Design the hollow rotor shaft of a robot joint's motor. It drives a reducer at up to 4,000 rpm. Heights are from the reducer's rear face, and all the other parts slide on from the rear.

- Reducer input: Ø42 bore, from −20 to 0, with a flat 19 mm from the axis. It is fixed with retaining compound.
- Rotor: Ø38 bore, from 3 to 48, bonded.
- Ball bearing: 35 mm bore, from 53 to 60, a light press fit.
- Brake hub: Ø33 bore, from 60 to 77, with a flat 15.3 mm from the axis. It slides on.
- Encoder ring: Ø30 bore, from 77 to 83, held by two set screws.
- A Ø22 cable tube runs through the middle and must not be touched.
- Peak torque is 10 N m from the rotor and 8 N m from the brake.
- 30 a year.

The rotor, bearing and encoder ring must run true to each other, so all the seats are turned in one chucking, from C45 bar. The diameters step down toward the rear, from 42 through 38, 35 and 33 to 30 mm. Each part slides freely over the seats behind its own, and the step at 3 mm stops the rotor.

The bore is Ø25, which leaves 1.5 mm all round the cable tube. The thinnest wall is 2.5 mm, under the encoder ring. At the brake's flat it is 2.8 mm, where 8 N m gives about 3 N/mm² of shear.

Two milled flats carry the torque: one 20 mm long into the reducer, one for the brake hub. They need no keyways, for which these walls have little depth. The bearing's seat is 0.01 mm over size for a light press, and the glued seats are 0.04 mm under on the radius.

The part in OpenSCAD (millimetres):

```openscad
// Roll shaft.

$fn = 96;

eps = 0.01;

BOND = 0.04;  // glue line
WINDING_GAP = 3;
RING_LONG = 6;

// The roll drive. z runs from the reducer's output face back to the encoder; sizes named _r are radii.
reducer_long = 68;
input_seat_r = 21;
input_seat_long = 20;
bore_r = 12.5;
stator_long = 45;
rotor_seat_r = 19;
cup_floor = 9;
bearing_bore = 35;
bearing_width = 7;
brake_r = 48;
brake_long = 16;

stator_start = reducer_long + WINDING_GAP;
cup_end = stator_start + stator_long + WINDING_GAP + cup_floor;
brake_end = cup_end + brake_long;
shaft_end = brake_end + 1 + RING_LONG;
shaft_start = reducer_long - input_seat_long;

// on the shaft: they carry the torque from the brake and into the reducer
BRAKE_FLAT = 1.2;
DRIVE_FLAT = 2;

brake_seat_r = bearing_bore / 2 - 1;
ring_seat_r = bearing_bore / 2 - 2.5;
chamfer = 0.4;

// Each step's radius and the height where it ends
steps = [
    [input_seat_r - BOND, stator_start],
    [rotor_seat_r - BOND, cup_end - bearing_width],
    [bearing_bore / 2 + 0.005, cup_end],
    [brake_seat_r - BOND, brake_end + 1],
    [ring_seat_r - BOND, shaft_end]
];

// A turned section with its square outer corners chamfered.
module shaft_section() {
    polygon(concat(
        [
            [bore_r + chamfer, shaft_end],
            [bore_r, shaft_end - chamfer],
            [bore_r, shaft_start + chamfer],
            [bore_r + chamfer, shaft_start],
            [steps[0][0] - chamfer, shaft_start],
            [steps[0][0], shaft_start + chamfer]
        ],
        [
            for (i = [0 : len(steps) - 1])
                let (r = steps[i][0], end = steps[i][1])
                    each concat(
                        i > 0 ? [[r, steps[i - 1][1]]] : [],
                        [[r, end - chamfer], [r - chamfer, end]]
                    )
        ]
    ));
}

// Cuts away everything beyond x between two heights.
module flat(x, z0, z1) {
    translate([x, -brake_r, z0])
        cube([brake_r - x, 2 * brake_r, z1 - z0]);
}

difference() {
    rotate_extrude() shaft_section();
    flat(brake_seat_r - BRAKE_FLAT, cup_end, shaft_end + eps);
    flat(input_seat_r - DRIVE_FLAT, 0, reducer_long);
}
```
